In each flank of a small cat toy, a lamp on the circuit board must shine out through the wall while keeping hair and saliva out. The wall is 1.5 mm thick and upright, and the lamp sits close inside it, within 4 mm below the seam where the upper shell closes flat over the rim. The lower shell will be notched from that rim to suit this part, which an assembler drops in from above before closing the body. A paw may push on it from outside. The two flanks take 200,000 pieces a year.

Clear polycarbonate passes the light and survives knocks, and a piece this small is moulded. It is a wedge 3.65 mm high, 2.2 mm wide at its foot and about 2.6 at the top, so it drops easily into its notch and seats only at the end of its travel.

A 0.35 mm ridge down each edge runs in a groove of the wall, so a paw can't push the lens in or out. The upper shell's rim stops it from rising, and no glue or clip is needed to hold it. At 1.3 mm it is thinner than the wall, so neither face need stand proud. The wedge is alike front to back, so one piece serves both flanks and can't be fitted the wrong way round.

As drawn, the lens doesn't keep hair and saliva out. Its top stops 0.15 mm below the seam, so that the shells shut on each other and not on the lens, and this leaves a slit through the wall that a cat's hair can enter and saliva will creep along. A thin bead of clear neutral-cure silicone, of a grade that suits polycarbonate, must go round the lens's edges and over its top just before the body is closed.

The model, in CadQuery:

```python
"""Lamp lens. It slides down into the notch in the toy's flank, under the upper shell's rim; through it a lamp lights the translucent hub of the wheel outside.

Its foot stands on z = 0, which lies 3.8 mm below the seam; x runs through the wall.
"""

import math
import cadquery as cq

SHUT_OFF = 3
LENS_WIDE = 2.2
LENS_HIGH = 3.65
LENS_T = 1.3
LENS_RIDGE = 0.35


def slope(degrees):
    return math.tan(math.radians(degrees))


def outline(z):
    x, y = thick / 2, LENS_WIDE / 2 + z * slope(SHUT_OFF) + play
    edge = [(x, y), (1.4 * LENS_RIDGE, y), (0, y + LENS_RIDGE), (-1.4 * LENS_RIDGE, y), (-x, y)]
    return edge + [(-u, -v) for u, v in edge]


play = 0
thick = LENS_T
high = LENS_HIGH

result = (
    cq.Workplane("XY")
    .polyline(outline(0)).close()
    .workplane(offset=high)
    .polyline(outline(high)).close()
    .loft()
)
```
